A furnace lid hangs under an arm made of two upright steel plates, 130 mm high, that spread from the column across the lid's flat top; 60 arms a year each need a cross-piece that joins the plates near their far end and gives a rigger two lifting points. It stands on the lid's top 1220 mm from the column's axis, where the plates' inner faces are 393 mm apart and each leans 7.3° from the centre line. For assembly the whole lid, 4.2 kN, hangs on three sling legs, two of them here, 140 mm to each side of the centre line and 90 mm above the lid's top, with hooks that need a 32 mm hole; each of these two pulls up with at most 1.4 kN and may lean 45° toward the column.

One flat plate can be both tie and lifting beam. It is 393 mm wide, 130 mm high like the arm's sides, and 10 mm thick, laser-cut from S235. It is welded to both sides and along its foot to the lid, so the lifting force goes straight into what is lifted.

The two Ø32 eyes are 280 mm apart and 90 mm up, which leaves 24 mm of metal above them. Straight up, 1.4 kN shears that at 1400 / (2 x 24 x 10) = 3 MPa.

A leaning sling is the harder case, since it bends the plate over its foot: 2 x 1400 x 90 / (393 x 10² / 6) = 38 MPa, even without help from the sides. S235 yields at about 235.

The ends are cut square although the arm's sides lean by 7.3°. Over 10 mm that opens a wedge of 1.3 mm, which the weld fills, and the plate needs no bevelling.

CAD program (FreeCAD, mm):

```python
"""Arm tie."""

import math
import FreeCAD as App
import Part
from FreeCAD import Vector

LUG_EYE = 32
COLUMN_X = -900
ARM_H = 130
ARM_T = 10
ARM_A = 7.3
TIE_X, TIE_EYE_Z, TIE_EYES = 320, 90, 280
SHAFT_D, SHAFT_PLAY = 80, 0.1


def sin(degrees):
    return math.sin(math.radians(degrees))


def cos(degrees):
    return math.cos(math.radians(degrees))


def arm_half_width(x):
    """To the inner face of a side plate, which touches the lift shaft."""
    return ((SHAFT_D - SHAFT_PLAY) / 2 + (x - COLUMN_X) * sin(ARM_A)) / cos(ARM_A)


half_width = arm_half_width(TIE_X)
tie = Part.makeBox(ARM_T, 2 * half_width, ARM_H, Vector(0, -half_width, 0))
for y in (-TIE_EYES / 2, TIE_EYES / 2):
    # for the lid's sling
    eye = Part.makeCylinder(LUG_EYE / 2, ARM_T + 2, Vector(-1, y, TIE_EYE_Z), Vector(1, 0, 0))
    tie = tie.cut(eye)

result = tie
Part.show(result)
```
